We need the lower of two leaf springs that form an artificial foot's forefoot. Measure back from its toe end, and up from the sole plate on which its toe lies flat.

Two M5 screws join it to that plate, 8 mm back and 12 mm either side of the middle. A foam tongue 6 mm wide stands in the middle of the toe, from 0 to 15 mm back.

The ankle block clamps it from about 158 mm back, on a slope of 25°. Two M8 bolts, 20 mm apart, have their heads on its underside 188 mm back and 64 mm up. The other leaf lies above it on a shim. The foot's shell leaves 51 mm of width.

Its share of the load is 735 N upwards, at the ball 26 mm back or right at the toe end, at every step for years. Damp, sweaty surroundings. 1,000 a year.

Fatigue governs, so the steel should be stressed alike along its length. The leaf is 2.3 mm thick at the toe and 4.5 mm at the clamp, and the square of its thickness grows evenly between them. Forging 42CrMo4 gives that taper without cutting it from thick bar.

At the clamp the section is 49 × 4.5 mm with rounded edges, a modulus of 161 mm³. A load at the ball makes 735 × 133 / 161 = 610 MPa; at the toe end it is 730 MPa. That needs 48 HRC and a sound surface on the tension side, the underside. The forged skin is milled off there, and the face is ground and shot-peened. Zinc flake keeps rust pits away.

The flat toe turns up into the 25° slope on a 90 mm radius. Behind the taper the width narrows to 36 mm. The toe has two 5.5 mm holes and a 6 mm slot, 15 long, for the tongue; the seat has two 8.5 mm holes.

The part in FreeCAD (millimetres):

```python
"""Keel. y runs back, with the toe end at y = -168; z runs up, with the top of the sole plate at z = 9.5."""

import math
import FreeCAD as App
import Part
from FreeCAD import Vector

UP = Vector(0, 0, 1)
LATERAL = Vector(1, 0, 0)
SIDES = (-1, 1)


def sin(angle):
    return math.sin(math.radians(angle))


def cos(angle):
    return math.cos(math.radians(angle))


KEEL_W, KEEL_SEAT_W, KEEL_T, KEEL_TOE_T = 50, 36, 4.5, 2.3  # the category for wearers of 125 to 150 kg; for lighter ones the leaves are ground thinner
KEEL_R, KEEL_SLOPE, KEEL_BEND, KEEL_TAPER, KEEL_RISE, KEEL_STOCK = 90, 25, -138, 98, 142, 1.2
SOLE_T = 4
SOLE_Z = 5.5
SPRING_TOE = -168
SPRING_CORNER, TOE_SPLIT, TOE_SPLIT_L = 8, 6, 15
TOE_SCREW_X = 12
TOE_SCREW_Y = -160
KEEL_BOLT_X = 10
KEEL_BOLT_AT = 132
KEEL_Z = SOLE_Z + SOLE_T
KEEL_ARC = math.radians(KEEL_SLOPE) * KEEL_R
KEEL_RAMP = App.Placement(Vector(0, KEEL_BEND + KEEL_R * sin(KEEL_SLOPE), KEEL_Z + KEEL_R * (1 - cos(KEEL_SLOPE))),
                          App.Rotation(LATERAL, KEEL_SLOPE))
KEEL_TOE_HOLES = [Part.makeCylinder(5.5 / 2, KEEL_TOE_T + 2, Vector(s * TOE_SCREW_X, TOE_SCREW_Y, KEEL_Z - 1), UP) for s in SIDES]
KEEL_BOLT_HOLES = [Part.makeCylinder(8.5 / 2, KEEL_T + 2, KEEL_RAMP.multVec(Vector(s * KEEL_BOLT_X, KEEL_BOLT_AT, -1)),
                                     KEEL_RAMP.Rotation.multVec(UP)) for s in SIDES]


def leaf_toe(half, bend):
    """The flat, split forefoot of a foot spring."""
    r = TOE_SPLIT / 2
    split_end = SPRING_TOE + TOE_SPLIT_L
    corner_x, corner_y = half - SPRING_CORNER, SPRING_TOE + SPRING_CORNER
    bulge = SPRING_CORNER * cos(45)
    left = [Vector(-half, bend, 0), Vector(-half, corner_y, 0), Vector(-corner_x, SPRING_TOE, 0),
            Vector(-r, SPRING_TOE, 0), Vector(-r, split_end - r, 0)]
    right = [Vector(-p.x, p.y, 0) for p in left]
    edges = [
        Part.LineSegment(left[0], left[1]),
        Part.Arc(left[1], Vector(-corner_x - bulge, corner_y - bulge, 0), left[2]),
        Part.LineSegment(left[2], left[3]),
        Part.LineSegment(left[3], left[4]),
        Part.Arc(left[4], Vector(0, split_end, 0), right[4]),
        Part.LineSegment(right[4], right[3]),
        Part.LineSegment(right[3], right[2]),
        Part.Arc(right[2], Vector(corner_x + bulge, corner_y - bulge, 0), right[1]),
        Part.LineSegment(right[1], right[0]),
        Part.LineSegment(right[0], left[0]),
    ]
    return Part.Face(Part.Wire([edge.toShape() for edge in edges]))


def keel_station(run):
    """The plane through the middle of a leaf's forged section, so far behind the start of its bend, and its width and thickness there."""
    slope, share = KEEL_SLOPE * min(max(run / KEEL_ARC, 0), 1), min(max(run / (KEEL_ARC + KEEL_TAPER), 0), 1)
    thick = math.sqrt(KEEL_TOE_T ** 2 + (KEEL_T ** 2 - KEEL_TOE_T ** 2) * share) + KEEL_STOCK
    wide = KEEL_W - (KEEL_W - KEEL_SEAT_W) * max(run - KEEL_ARC - KEEL_TAPER, 0) / (KEEL_RISE - KEEL_TAPER)
    way, normal = Vector(0, cos(slope), sin(slope)), Vector(0, -sin(slope), cos(slope))
    middle = Vector(0, KEEL_BEND, KEEL_Z + KEEL_R) - normal * (KEEL_R + KEEL_STOCK - thick / 2) + way * (run - math.radians(slope) * KEEL_R)
    return App.Placement(middle, App.Rotation(LATERAL, slope + 90)), wide, thick


def keel_runs(tip):
    """Where a leaf's sections lie: flat toe, bend, taper and seat."""
    return ([tip - KEEL_BEND - 1, 0], [KEEL_ARC * k / 4 for k in range(5)], [KEEL_ARC + KEEL_TAPER * k / 4 for k in range(5)],
            [KEEL_ARC + KEEL_TAPER, KEEL_ARC + KEEL_RISE])


def leaf_section(run):
    """A leaf's section with round edges, its underside milled flat."""
    plane, wide, thick = keel_station(run)
    r = thick / 2
    low = KEEL_STOCK - r
    top_x = wide / 2 - r
    low_x = top_x + math.sqrt(r ** 2 - low ** 2)

    def at(u, v):
        return plane.multVec(Vector(u, v, 0))

    edges = [
        Part.LineSegment(at(-low_x, low), at(low_x, low)),
        Part.Arc(at(low_x, low), at(wide / 2, 0), at(top_x, r)),
        Part.LineSegment(at(top_x, r), at(-top_x, r)),
        Part.Arc(at(-top_x, r), at(-wide / 2, 0), at(-low_x, low)),
    ]
    return Part.Wire([edge.toShape() for edge in edges])


def leaf(tip):
    """A parabolic leaf with round edges, all of it stressed alike. Its underside is in tension: the forged skin is milled and ground off it, and it is shot-peened."""
    lofts = [Part.makeLoft([leaf_section(run) for run in runs], True, False, False, 8) for runs in keel_runs(tip)]
    return lofts[0].multiFuse(lofts[1:]).removeSplitter()


part = leaf(SPRING_TOE)
toe = leaf_toe(KEEL_W / 2 + 0.5, KEEL_BEND).extrude(UP * (2 * KEEL_Z))
waste = Part.makeBox(2 * KEEL_W, KEEL_W, 2 * KEEL_Z, Vector(-KEEL_W, KEEL_BEND - KEEL_W, 0)).cut(toe)
part = part.cut(waste)
for hole in KEEL_TOE_HOLES + KEEL_BOLT_HOLES:
    part = part.cut(hole)

result = part
Part.show(result)
```
